A gearbox has to hang on the inner side of a robot's rail, with its axle in line with a port in that rail. Design the piece between them; we need 4,000 a year.

Take z = 0 on the gearbox face, on the axle's centre line. That face has a 21.02 mm bore and M3 threads on a 28 mm circle, two on the horizontal and two on the vertical, in a wall 6.35 mm thick. The rail's face is at z = 6.35, with a 17.5 mm port. Four 10-32 screws come through the rail at ±19.05 mm along it and ±6.35 mm up, and end at z = 0, where the gearbox face has a recess for each tip, 6.4 mm across and 1 mm deep. They need something to screw into.

The axle turns in the middle: 12.55 mm across, with a 16.8 mm collar from z = -2.65 to -1.15. A bearing ends at z = -2.65. The joint takes 35 N from that bearing, tripled in bumps, and 1.2 N m from the motor. Stay within 25 mm of the axle, above and below.

Two centred joints back to back call for a pilot on each side: 20.96 mm into the gearbox and 17.44 mm into the rail, both 2 mm high and 0.06 mm under their holes. The screws then only clamp.

I mill it from 6061 flat bar, the rail side first and the other in soft jaws. The plate fills the 6.35 mm gap, and the 10-32 threads use all of it. The M3 heads must not touch the rail, so they sink 3.3 mm and leave 3.05 mm under them.

The outline follows the screws. A bar of 48.3 x 22.9 mm holds the four threads, and a round lobe above and below reaches 18.6 mm to hold the M3 screws on the vertical. Fillets of 4.5 mm blend them.

The axle passes through a 13.5 mm hole. A 17.6 mm recess, 1.4 deep in the gearbox pilot, keeps 0.4 mm around the turning collar and 0.55 mm beyond its end.

CAD program (CadQuery, mm):

```python
"""Rail adapter. z = 0 lies on the housing; one pilot enters its bore, the other the rail's port."""

import cadquery as cq

INCH = 25.4
GRID = INCH / 2
LEAD_IN = 0.4
NO10 = 0.19 * INCH
M3_CLEAR = 3.4
M3_COUNTERBORE = 6.4
RAIL_PORT = 17.5
PORT_PITCH = 3 * GRID
BOX_SEAT = 21.02
FACE_CIRCLE = 28.0  # M3 screws into the housing
PILOT_PLAY, PILOT_H = 0.06, 2.0
ADAPTER_T, ADAPTER_EDGE = INCH / 4, 5.1
ADAPTER_BORE, COLLAR_ROOM_D, COLLAR_ROOM = 13.5, 17.6, 1.4
ADAPTER_LOBE_R, ADAPTER_LOBE_TOP, ADAPTER_BLEND, ADAPTER_SINK = 10.0, 18.6, 4.5, 3.3


def adapter_plate():
    lobes = cq.Workplane("XY").slot2D(2 * ADAPTER_LOBE_TOP, 2 * ADAPTER_LOBE_R, 90).extrude(ADAPTER_T)
    return (
        cq.Workplane("XY")
        .rect(PORT_PITCH + 2 * ADAPTER_EDGE, GRID + 2 * ADAPTER_EDGE)
        .extrude(ADAPTER_T)
        .edges("|Z")
        .fillet(ADAPTER_EDGE)
        .union(lobes)
        .edges("|Z")
        .filter(lambda e: abs(e.Center().x) < ADAPTER_LOBE_R and abs(abs(e.Center().y) - GRID / 2 - ADAPTER_EDGE) < 0.01)
        .fillet(ADAPTER_BLEND)
    )


box_pilot = cq.Workplane("XY").circle((BOX_SEAT - PILOT_PLAY) / 2).extrude(-PILOT_H)
rail_pilot = cq.Workplane("XY", origin=(0, 0, ADAPTER_T)).circle((RAIL_PORT - PILOT_PLAY) / 2).extrude(PILOT_H)

adapter = (
    adapter_plate()
    .union(box_pilot)
    .union(rail_pilot)
    .faces("<Z or >Z")
    .edges()
    .chamfer(LEAD_IN)
)
adapter = (
    adapter.faces("<Z")
    .workplane(origin=(0, 0, 0))
    .cboreHole(ADAPTER_BORE, COLLAR_ROOM_D, COLLAR_ROOM)
)
adapter = (
    adapter.faces(">Z")
    .workplane(offset=-PILOT_H, origin=(0, 0, 0))
    .polarArray(FACE_CIRCLE / 2, 0, 360, 4)
    .cboreHole(M3_CLEAR, M3_COUNTERBORE, ADAPTER_SINK)
)
adapter = (
    adapter.faces(">Z")
    .workplane(offset=-PILOT_H, origin=(0, 0, 0))
    .rarray(PORT_PITCH, GRID, 2, 2)
    .hole(NO10)
)

result = adapter
```
